- Sits on top of a glass pot lid, between the glass and a steel handle tab, round the rivet that joins them.
- Datum: rivet axis; "inboard" is toward the lid's middle.
- Tab: flat, 13.9 mm wide, ending 12 mm inboard. About 25 mm outboard it rests on the lid's steel rim, which holds it 0.6 mm above the glass.
- Glass: 4 mm thick, 10 mm hole; another cushion fills the lower half. Rivet shoulder: 7.2 mm.
- The rivet clamps the tab down with about 140 N.
- People lift the 0.85 kg lid by one handle, which drives the tab's inner end toward the glass. The tab should stay down on the rim.
- No steel on glass, no water through the hole; 200 °C; dishwasher.
- 400,000 a year.

The 0.6 mm gap sets the thickness. A silicone pad 0.7 mm thick is squeezed by 0.1 mm as the tab comes down on the rim; that takes nearly all of the clamp, so it needs a test. It is compression moulded in 70 Shore A.

The pad is oblong, 13.9 × 20.5 mm, as wide as the tab. It runs 13 mm inboard, 1 mm past the tab's end, so the steel edge cannot reach the glass when the lid is lifted by one handle. Outboard it runs only 7.5 mm. Its middle therefore lies 2.75 mm inboard of the rivet, and the clamp tips the tab down onto the rim. I expect the tab to stay there in a one-handed lift, but that should be tested.

A sleeve 1.8 mm long lines the upper part of the hole with 1.4 mm of rubber round the shoulder. The pad's corners are rounded 3 mm.

The part in CadQuery (millimetres):

```python
"""Upper bush, drawn upside down: the sleeve points up, and the pad's face on the glass is z = 0. The rivet axis is z; +y is inboard."""

from math import cos, radians
import cadquery as cq

PANE_HOLE = 10
BUSH_D, BUSH_SLEEVE = 15, 1.8
PAD_T = 0.7
PAD_TAIL = 13  # the pad runs in past the tab's end, so the rivet clamps the tab down on pad and rim
CORE_CORNER_R = 3
LEG_ANGLE = 22  # degrees; the tab's width is LEG_W times its cosine
LEG_W = 15
ARM_W = LEG_W * cos(radians(LEG_ANGLE))
SHOULDER_D = 7.2  # keeps the setting force off the glass


def cushion_bush(outline, thickness):
    """A sleeve for the hole in the glass, on a flange that lies under z = 0."""
    return (
        cq.Workplane("XY")
        .placeSketch(outline)
        .extrude(-thickness)
        .faces(">Z")
        .workplane(origin=(0, 0, 0))
        .circle(PANE_HOLE / 2)
        .extrude(BUSH_SLEEVE)
        .faces(">Z")
        .workplane(origin=(0, 0, 0))
        .hole(SHOULDER_D)
    )


pad = (
    cq.Sketch()
    .push([(0, (PAD_TAIL - BUSH_D / 2) / 2)])
    .rect(ARM_W, BUSH_D / 2 + PAD_TAIL)
    .reset()
    .vertices()
    .fillet(CORE_CORNER_R)
    .reset()
)

result = cushion_bush(pad, PAD_T)
```
